Design the roof of a drone's camera well, which also carries the power board. With x forward and y left, it spans two bulkheads whose faces lie at x = −78 and 88, each with two slots of 20.2 × 3.2 mm at y = ±66, and it covers two side walls whose outer faces are at y = ±87.

From below hang four M4 dampers at x = −25 and 35, y = ±62, with 1 kg of cameras that pull 30 N in a hard landing. On top stand four M3 standoffs at x = 7 and 60, y = ±46. The cameras' 18 × 10 mm connector passes through at x = 5, y = −72. The underside meets spray. One per aircraft, 200 a year.

Everything here attaches square to one plane, so a flat plate does the job. It is laser-cut from 3 mm birch plywood, 172 × 174 mm over its tenons, and still needs varnish on the side that faces the well.

Four tenons, 20 mm wide and as long as the bulkheads are thick, place it while the glue sets. The dampers sit 53 mm from the nearer bulkhead. Half of 30 N on that arm gives 0.8 N m, or 3.4 MPa across the narrowest section, through the connector's opening and two standoff holes, so no rib is needed.

Holes are 4.5 mm for the dampers and 3.4 mm for the standoffs. The connector's opening has 0.2 mm of play. The plate runs out over both side walls, so that they are bonded under it and close the well.

The part in CadQuery (millimetres):

```python
"""Deck. The roof of the gimbal well."""

import cadquery as cq

SIDES = (1, -1)  # left and right; also front and rear
PLY = 3
PLAY = 0.2
CLEAR = {2: 2.2, 2.5: 2.9, 3: 3.4, 4: 4.5}  # clearance holes, ISO 273
MAIN_WALL_X = 88
REAR_WALL_X = -81
WELL_Y = 84
TENON_W, TENON_Y = 20, {"floor": 24, "deck": 66, "tray": 16}
BOARD_X = 42
BOARD_HOLES = [(x, side * 46) for x in (-35, 18) for side in SIDES]
GIMBAL_PLUG, GIMBAL_PLUG_Y = (18, 10, 11), -72  # in the deck, reached from the well
GIMBAL_X = 5
DAMPER_AT = (60, 124)
DAMPER_HOLES = [(a * DAMPER_AT[0] / 2, b * DAMPER_AT[1] / 2) for a in SIDES for b in SIDES]


def tenons(shelf, *walls):
    return (
        cq.Workplane("XY")
        .pushPoints([(x + PLY / 2, side * TENON_Y[shelf]) for x in walls for side in SIDES])
        .rect(PLY, TENON_W)
        .extrude(PLY)
    )


back, front = REAR_WALL_X + PLY, MAIN_WALL_X
deck = (
    cq.Workplane("XY")
    .moveTo((back + front) / 2, 0)
    .rect(front - back, 2 * (WELL_Y + PLY))
    .extrude(PLY)
    .union(tenons("deck", REAR_WALL_X, MAIN_WALL_X))
    .pushPoints([(BOARD_X + x, y) for x, y in BOARD_HOLES])
    .circle(CLEAR[3] / 2)
    .cutThruAll()
    .pushPoints([(GIMBAL_X + x, y) for x, y in DAMPER_HOLES])
    .circle(CLEAR[4] / 2)
    .cutThruAll()
    .pushPoints([(GIMBAL_X, GIMBAL_PLUG_Y)])
    .rect(GIMBAL_PLUG[0] + PLAY, GIMBAL_PLUG[1] + PLAY)
    .cutThruAll()
)

result = deck
```
